We need the flexing seal of a chemical valve: one side meets HF, HCl, sulphuric acid, ammonia and peroxide at 5 to 100 °C, the other stays dry. Heights are from the seat's lowest point, on the axis.

The seat is a spherical bowl of 55 mm radius that blends, with a 6 mm radius, into a flat ledge at 5.5, out to 62 mm across. Sealing beads run round the ledge at 55.6 mm and straight across the bowl. Outside them the ledge has a groove, 58.6 to 62 mm across and 1.7 mm deep. Rubber covers the dry side and is pressed down on it.

A steel stud lifts the middle by 6.8 mm. Its flat head, 13 mm across, lies between heights 2 and 3.5, and its 6.5 mm shank rises from there. Line pressure is 6 bar; a drained line can pull with 240 N. No metal may be wetted. 5,000 a year.

It must flex, stay pure and hide a steel head, so it is high-flex PFA injection moulded round the stud. The gate is on the dry side and leaves no mark on the wetted face.

The dish is 1 mm thick, thin enough to bend through 6.8 mm, and is moulded in the shape of the seat, so it lies unstretched when shut. In the middle it thickens to a nipple 6 mm high and 14 mm across the top, with 60 degree flanks. At least 1.6 mm of PFA lies between head and liquid, and 2.5 mm above the head. The 240 N pull spreads over 99 mm² of head, or 2.4 MPa.

A tongue 1.4 mm wide and 1.5 mm deep drops into the groove and keeps the rim from being drawn inward. Flex life needs a test.

The model, in FreeCAD:

```python
"""Diaphragm. A thin dish, moulded round the stud's head. The tongue under its rim anchors it in the body."""

import FreeCAD as App
import Part
from FreeCAD import Vector
from math import cos, radians, sin, sqrt, tan

PLAY = 0.2  # a side, between mouldings
LEDGE_R = 31
BOWL_R, BOWL_DEPTH, BOWL_BLEND = 55, 5.5, 6  # spherical seat
SKIN_T = 1
DISC_R = LEDGE_R - PLAY
TONGUE_W = 1.4
TONGUE_H = 1.5
TONGUE_CHAMFER = 0.3
NIPPLE_R, NIPPLE_H, NIPPLE_SLOPE, NIPPLE_BLEND = 7, 6, 60, 2
BROW_BLEND = 1
HEAD_D = 13
HEAD_T = 1.5
HEAD_Z = 2
SHANK_D = 6.5


def point(x, z):
    return Vector(x, 0, z)


def arc(centre, start, end):
    """The shorter arc round centre from start to end."""
    middle = (start - centre) + (end - centre)
    middle = centre + middle * ((start - centre).Length / middle.Length)
    return Part.Arc(start, middle, end).toShape()


# The bowl's two skins share their centres, both in the sphere and in the blend to the ledge.
ball = point(0, BOWL_R)
blend_z = BOWL_DEPTH - BOWL_BLEND
reach = BOWL_R + BOWL_BLEND
blend = point(sqrt(reach**2 - (BOWL_R - blend_z) ** 2), blend_z)
to_blend = (blend - ball) * (1 / reach)
seat_lip = ball + to_blend * BOWL_R
skin_lip = ball + to_blend * (BOWL_R - SKIN_T)
ledge = BOWL_DEPTH + SKIN_T

# The nipple's flank, with a blend at its root and another at its brow
slope = radians(NIPPLE_SLOPE)
out = point(sin(slope), cos(slope))
up = point(-cos(slope), sin(slope))
inner_r = BOWL_R - SKIN_T
root_r = inner_r - NIPPLE_BLEND
across = (point(NIPPLE_R, NIPPLE_H) - ball).dot(out) + NIPPLE_BLEND
root = ball + out * across - up * sqrt(root_r**2 - across**2)
root_bowl = ball + (root - ball) * (inner_r / root_r)
root_flank = root - out * NIPPLE_BLEND
brow = point(NIPPLE_R - BROW_BLEND * tan(slope / 2), NIPPLE_H - BROW_BLEND)
brow_flank = brow + out * BROW_BLEND
brow_top = point(brow.x, NIPPLE_H)

# The tongue under the rim
tongue_r = DISC_R - TONGUE_W
tongue_z = BOWL_DEPTH - TONGUE_H
rim = Part.makePolygon([
    point(blend.x, BOWL_DEPTH),
    point(tongue_r, BOWL_DEPTH),
    point(tongue_r, tongue_z + TONGUE_CHAMFER),
    point(tongue_r + TONGUE_CHAMFER, tongue_z),
    point(DISC_R - TONGUE_CHAMFER, tongue_z),
    point(DISC_R, tongue_z + TONGUE_CHAMFER),
    point(DISC_R, ledge),
    point(blend.x, ledge),
])

# The stud's flat head lies buried in the diaphragm.
head, shank = HEAD_D / 2, SHANK_D / 2
pocket = Part.makePolygon([
    brow_top,
    point(shank, NIPPLE_H),
    point(shank, HEAD_Z + HEAD_T),
    point(head, HEAD_Z + HEAD_T),
    point(head, HEAD_Z),
    point(0, HEAD_Z),
    point(0, 0),
])

half = Part.Wire(
    [arc(ball, point(0, 0), seat_lip), arc(blend, seat_lip, point(blend.x, BOWL_DEPTH))]
    + rim.Edges
    + [
        arc(blend, point(blend.x, ledge), skin_lip),
        arc(ball, skin_lip, root_bowl),
        arc(root, root_bowl, root_flank),
        Part.LineSegment(root_flank, brow_flank).toShape(),
        arc(brow, brow_flank, brow_top),
    ]
    + pocket.Edges
)
diaphragm = Part.Face(half).revolve(Vector(0, 0, 0), Vector(0, 0, 1), 360)

result = diaphragm
Part.show(result)
```
